- Job: join a wafer support's bracket and a hollow stem to a chamber's lift shaft, vacuum-tight against 1 bar.
- Datum: centre of the face on the shaft's head; depth measured away from the head.
- The head has a polished land from 20 to 42 mm diameter with air inside it, M6 threads at 28.3 mm radius at 0 and 180°, and room for 55 mm square.
- The bracket's flat face is 8 mm deep. M4 button-head screws, head 7.6 × 2.2 mm, enter it at 28.3 mm radius at 90 and 270°. Two 3 mm dowels stand 3 mm out of it on a 43 mm circle, 60° either side of the 270° screw.
- The stem, 15 mm outside, passes through into the shaft. Its inner end has a 12.9 mm spigot, 3 mm long, level with the bracket's face, to be welded from there.
- The unit's turn is set on the M6 screws.
- About 120 °C; traces of fluorine. 300 a year.

Welding to a stem, vacuum and fluorine call for 316L. At 300 a year it is milled from plate and electropolished. Seal face, groove and screw holes share one set-up.

The body is 50 mm square and 8 mm thick, with one screw hole in each corner. The M6 holes are 7.5 mm, so the unit can be turned a little. The M4 seats are 3 mm deep and sink the heads 0.8 mm below the face.

The groove is 34.8 mm outside, 3.3 mm wide and 2 mm deep. It squeezes a 2.62 mm ring by 24% and lies inside the polished land. The ring is 35.1 mm outside when free, so the outer wall grips it in assembly and backs it against the air inside.

Round the stem an 18 mm bore, 5 mm deep, leaves a 3 mm lip with a 13 mm hole. The spigot centres there, and the thin lip draws less heat from the weld. The dowel holes are 3.04 mm wide, with 3.5 mm of depth for the 3 mm pins.

The model, in OpenSCAD:

```openscad
// Flange. The origin is in the face on the bracket, and z points to the shaft's head, whose face is at z = FLANGE_T.
// The brief's 0° lies at -45° here, so that the body's sides run along x and y.

$fn = 96;

M4_CLEAR = 4.5;
DOWEL_CORE = 2.8;
DOWEL_SLIP = 3.04;
DOWEL_DEPTH = 3.5;
DOWEL_DRILL = 4;
FLANGE_W = 50;
FLANGE_R = 5;
FLANGE_T = 8;
BOLT_R = (FLANGE_W / 2 - FLANGE_R) * sqrt(2);  // one hole in each corner
BOLT_D = 7.5;
FLANGE_TURN = 45;
FLANGE_SEAT_D = 8.2;
FLANGE_SEAT = 3;
BREAK = 0.3;
GROOVE_OD = 34.8;  // squeezes the ring by 24%; the outer wall grips it
GROOVE_W = 3.3;
GROOVE_DEPTH = 2;
GAP_D = 18;
SPIGOT_D = 13;
SPIGOT_L = 3;
DOWEL_CIRCLE = 43;
DOWEL_ANGLES = [210, 330];

eps = 0.01;

function polar(circle, angle) = circle / 2 * [cos(angle), sin(angle)];

module flange_outline() {
    offset(r = FLANGE_R)
        square(FLANGE_W - 2 * FLANGE_R, center = true);
}

// Cutters start at z = 0 and go down.
module hole(d, depth = FLANGE_T + eps) {
    translate([0, 0, -depth])
        cylinder(d = d, h = depth + eps);
}

module counterbore_hole(d, bore_d, bore_depth, depth = FLANGE_T + eps) {
    hole(d, depth);
    hole(bore_d, bore_depth);
}

module countersink_hole(d, chamfer) {
    hole(d);
    translate([0, 0, -chamfer])
        cylinder(r1 = d / 2, r2 = d / 2 + chamfer + eps, h = chamfer + eps);
}

module groove() {
    translate([0, 0, -GROOVE_DEPTH])
        linear_extrude(GROOVE_DEPTH + eps)
            difference() {
                circle(d = GROOVE_OD);
                circle(r = GROOVE_OD / 2 - GROOVE_W);
            }
}

module flange() {
    difference() {
        linear_extrude(FLANGE_T)
            flange_outline();

        translate([0, 0, FLANGE_T]) {
            groove();
            counterbore_hole(SPIGOT_D, GAP_D, FLANGE_T - SPIGOT_L);  // leaves a thin lip for the weld
            for (angle = [0, 180]) {
                translate(polar(2 * BOLT_R, angle - FLANGE_TURN))
                    countersink_hole(BOLT_D, BREAK);
                translate(polar(2 * BOLT_R, angle + FLANGE_TURN))
                    counterbore_hole(M4_CLEAR, FLANGE_SEAT_D, FLANGE_SEAT);
            }
        }

        for (angle = DOWEL_ANGLES)
            translate(polar(DOWEL_CIRCLE, angle - FLANGE_TURN))
                mirror([0, 0, 1])
                    counterbore_hole(DOWEL_CORE, DOWEL_SLIP, DOWEL_DEPTH, DOWEL_DRILL);
    }
}

flange();
```
